Each of the two pull-out legs that steady a treatment cart slides 240 mm in a part like this, 600 a year. The leg is a 24.8 mm bar sloping 7.5° down and outward. Behind its foot's axis it has a flat from 35 to 301 mm, 8.5 mm above its centre, dimples in that flat at 48 and 288 mm, and its end at 319 mm. Out, the foot's axis stands 380 mm from the cart's middle and carries 940 N.

The part hangs under a level 8 mm plate with a 24.4 × 46.4 mm window centred 90 mm from the middle and 9 mm holes 34 mm either side, inward and outward. The leg's axis passes 49.3 mm below the plate there. The other leg points the opposite way, its axis 34 mm to one side, and passes beside the part when it is pushed in. The part must stop the leg at both ends, keep it from turning, and hold an M10 ball plunger and an M8 × 1 sensor, both reached from above. The floor is mopped.

With the leg out, the foot's load is a long lever on a short hold. A 90 mm guide puts its mouth 254 mm from the foot and keeps 65 mm of leg inside, 2.6 diameters. The inner end then bears about 932 × 254 / 65 = 3.6 kN, and the mouth, on the edges of the leg's flat, 932 × 319 / 65 = 4.6 kN, so the block is solid 6061, milled, with 7.5 mm beside and below the 25 mm bore. At that width the other leg passes it by 1.6 mm. Hard anodising lets the leg slide dry.

The seat is milled at 7.5° to the bore, so the plate stays level. A tenon finds the window, and two M8 threads 20 mm deep take the bolts.

Two 6 mm cross pins, 20 mm apart, lie 0.3 mm above the leg's flat. They stop it turning, and the flat's ends meet them after 240 mm. Plunger and sensor screw down through the tenon, each with a clearance bore above its thread.

The part in build123d (millimetres):

```python
"""Stabiliser guide.

The origin lies on the bore's axis, at the mouth. z points outward along the bore and y up, square to it,
so the level plate lies at 7.5 degrees to z.
"""

import functools
import math
from build123d import *

DOWN = (Align.CENTER, Align.CENTER, Align.MAX)
CUT = Mode.SUBTRACT
LEAD = 0.5  # lead-in chamfer


def grid(xs, ys, z=0):
    return [Pos(x, y, z) for x in xs for y in ys]


def both(value):
    return -value, value


def half_section(outline):
    """Corners (diameter, z), or (diameter, z, c) with a chamfer c, or with a radius if c is negative."""
    with BuildSketch() as section:
        Polygon(*((d / 2, z) for d, z, *_ in outline), align=None)
        for d, z, *edge in outline:
            if edge:
                corner = section.vertices().sort_by_distance((d / 2, z))[0]
                chamfer(corner, edge[0]) if edge[0] > 0 else fillet(corner, -edge[0])
    return section.sketch


def turned(outline):
    section = half_section(outline)
    with BuildPart() as body:
        with BuildSketch(Plane.XZ):
            add(section)
        revolve(axis=Axis.Z)
    return body.part


BASE_Z = 117
LEG_XS, LEG_REACH, LEG_SLOPE, LEG_TRAVEL = (0, 34), 380, 7.5, 240  # left and right; the feet stand LEG_REACH from the middle when they are out
LEG_D = 25
LEG_FLAT = 8.5
LEG_FOOT_AT = 14
LEG_FOOT_Z = 29.5
LEG_GUIDE = (40, 90)
LEG_GUIDE_YS = (-20, 55)
LEG_TENON = (24, 46, 6)
LEG_BOLT_PITCH = 68
LEG_BOLT_THREAD = 20
LEG_PIN, LEG_PIN_ZS, LEG_PIN_GAP, LEG_PIN_PRESS = (6, LEG_GUIDE[0]), (-24, -44), 0.3, 0.02
DETENT_WAY = 11
BALL_PLUNGER_D = 10  # thread, M
LEG_SENSOR = (8, 65)
LEG_SENSOR_Z = -55
LEG_SENSOR_WAY = 8.5
LEG_WAY_DEPTH = 26  # of the clearance holes over the threads of plunger and sensor
DETENT_Z = sum(LEG_PIN_ZS) / 2
LEGS = [Pos(x, 0) * Rot(0, 0, turn) * Pos(0, -LEG_REACH, LEG_FOOT_Z) * Rot(90 + LEG_SLOPE, 0, 0) * Pos(0, 0, -LEG_TRAVEL - LEG_FOOT_AT) for x, turn in zip(LEG_XS, (180, 0))]
LEG_UP, PLUMB = Rot(-90, 0, 0), Rot(-90 - LEG_SLOPE, 0, 0)  # square to a leg, and upright
LEG_MIDDLE = Pos(0, 0, -LEG_GUIDE[1] / 2)
LEG_SEAT = LEG_MIDDLE * Pos(0, (BASE_Z - (LEGS[0] * LEG_MIDDLE).position.Z) / math.cos(math.radians(LEG_SLOPE))) * PLUMB
LEG_BOLTS = grid([0], both(LEG_BOLT_PITCH / 2))
LEG_PINS = [Pos(LEG_GUIDE[0] / 2, LEG_FLAT + LEG_PIN_GAP + LEG_PIN[0] / 2, z) * Rot(0, 90, 0) for z in LEG_PIN_ZS]
DETENT_MOUTH, LEG_SENSOR_MOUTH = (Pos(0, LEG_GUIDE_YS[1], z) * LEG_UP for z in (DETENT_Z, LEG_SENSOR_Z))


@functools.cache
def make_stabiliser_guide():
    """A tenon on its slanted seat finds its window in the base plate."""
    (width, length), (bottom, top) = LEG_GUIDE, LEG_GUIDE_YS
    bore = turned([(0, -length), (LEG_D, -length), (LEG_D, -LEAD), (LEG_D + 2 * LEAD, 0), (0, 0)])
    with BuildPart() as guide:
        with Locations((0, bottom)):
            Box(width, top - bottom, length, align=(Align.CENTER, Align.MIN, Align.MAX))
        with BuildSketch(Plane(LEG_SEAT)):
            Rectangle(2 * width, 2 * length)
            RectangleRounded(*LEG_TENON, mode=CUT)
        extrude(amount=top, mode=CUT)
        add(bore, mode=CUT)
        with Locations([LEG_SEAT * at for at in LEG_BOLTS]):
            Cylinder(4, LEG_BOLT_THREAD, align=DOWN, mode=CUT)
        with Locations(LEG_PINS):
            Cylinder((LEG_PIN[0] - LEG_PIN_PRESS) / 2, width, align=DOWN, mode=CUT)
        for at, m, clear in ((DETENT_MOUTH, BALL_PLUNGER_D, DETENT_WAY), (LEG_SENSOR_MOUTH, LEG_SENSOR[0], LEG_SENSOR_WAY)):
            with Locations(at):
                Cylinder(clear / 2, LEG_WAY_DEPTH, align=DOWN, mode=CUT)
                Cylinder(m / 2, top, align=DOWN, mode=CUT)
    return guide.part


result = make_stabiliser_guide()
```
